- Closes the underside of an operator's desk and joins the desk to its stand.
- Datum: the stand's axis, at the stand's top.
- Stand: 100 mm square S235 tube with a 3 mm wall, open at the top. One 12 mm cable and its cores come up through it.
- Desk: a 2 mm S235 hood, 320 mm deep outside and centred on the datum, with side sheets whose inner faces are 450 mm apart. All are permanently joined.
- A terminal strip stands inside, 110 mm behind the datum, with M4 screws at ±78 mm. They go in from above, without nuts; the underside is open there.
- An operator leans on the front edge with 200 N.
- Indoor; mopping water may splash up from below.
- 20 a year.

The floor carries the desk's weight and the operator's hand to the stand, so it is thicker than the 2 mm hood. The front edge lies 110 mm ahead of the stand: 200 N there makes 22 N·m. Even if only a 100 mm strip of the 4 mm plate took it, the stress would be 82 MPa; in fact the hood's walls stiffen it at front and rear.

Four millimetres also gives the two M4 threads for the terminal strip a full diameter, so no nuts are needed below.

The plate is laser-cut S235, 450 x 316 mm, which fits between the side sheets and inside the hood's front and rear walls. A 60 mm hole lies within the stand's 94 mm bore, so the cable passes and the joint with the stand stays closed to splashes. It is welded to stand and hood, and painted with them.

The model, in OpenSCAD:

```openscad
// Console floor.

$fn = 96;

CONSOLE_SIZE = [450, 320, 215];
CONSOLE_T = 2;

CONSOLE_FLOOR_T = 4;
TERMINALS_Y = 110;
TERMINAL_SCREWS = 156;

eps = 0.01;

module drill(d) {
    translate([0, 0, -eps])
        cylinder(d = d, h = CONSOLE_FLOOR_T + 2 * eps);
}

module console_floor() {
    difference() {
        translate([-CONSOLE_SIZE[0] / 2, -CONSOLE_SIZE[1] / 2 + CONSOLE_T, 0])
            cube([CONSOLE_SIZE[0], CONSOLE_SIZE[1] - 2 * CONSOLE_T, CONSOLE_FLOOR_T]);
        drill(60);
        for (x = [-TERMINAL_SCREWS / 2, TERMINAL_SCREWS / 2])
            translate([x, TERMINALS_Y, 0])
                drill(4);
    }
}

console_floor();
```
